- Carries the torque of a servo motor's shaft into the customer's coupling or pulley: 8.4 N m at peak, in both directions.
- Shaft: 19 mm, with a keyway 5.98 mm wide. Its floor lies 15.5 mm from the shaft's far side. It is open at the shaft's end and closes in a half round 25 mm further in.
- Coupling: standard 6 mm keyway for a key 6 mm high.
- The motor ships with the key in place, and it mustn't fall out.
- Some customers use clamping hubs and take the key out, without marking the ground shaft.
- 30,000 a year.

A 6 x 6 mm section is sold as drawn key steel, so the key is sawn from C45 bar and only its round end, chamfers and hole are machined.

The inner end is a full 3 mm radius to fill the keyway; the outer end stays square, flush with the shaft's end. That leaves 22 mm of straight flank. With 0.3 mm chamfers, about 2.7 mm of its height bears in the coupling. The peak torque puts 8.4/0.0104 = 810 N on 59 mm², or 14 MPa, which is little for C45.

At its full 6 mm the key is 0.02 mm wider than its keyway and stays in by that press fit. Ordinary drawn key steel is h9, though, and may be only 5.97 mm wide: such a key is 0.01 mm loose and can slide out of the keyway's open end. So the bar has to be ordered to h6, 5.992 to 6 mm wide, which keeps at least 0.012 mm of press. To get it out, an M3 hole runs right through, 9.5 mm from the square end. A screw turned into it pushes on the keyway's floor and lifts the key, so no pliers touch the shaft.

The model, in CadQuery:

```python
"""Key."""

import cadquery as cq

KEY_W = 6
KEY_L = 25
KEY_HOLE = 9.5
KEY_CHAMFER = 0.3

key = (
    cq.Workplane("XY")
    .moveTo(-KEY_W / 2, 0)
    .lineTo(KEY_W / 2, 0)
    .lineTo(KEY_W / 2, KEY_L - KEY_W / 2)
    .threePointArc((0, KEY_L), (-KEY_W / 2, KEY_L - KEY_W / 2))
    .close()
    .extrude(KEY_W)
    .faces("<Z or >Z")
    .edges("not |X")
    .chamfer(KEY_CHAMFER)
    .faces(">Z")
    .workplane(origin=(0, KEY_HOLE, 0))
    .hole(3)  # M3 jacking thread
)

result = key
```
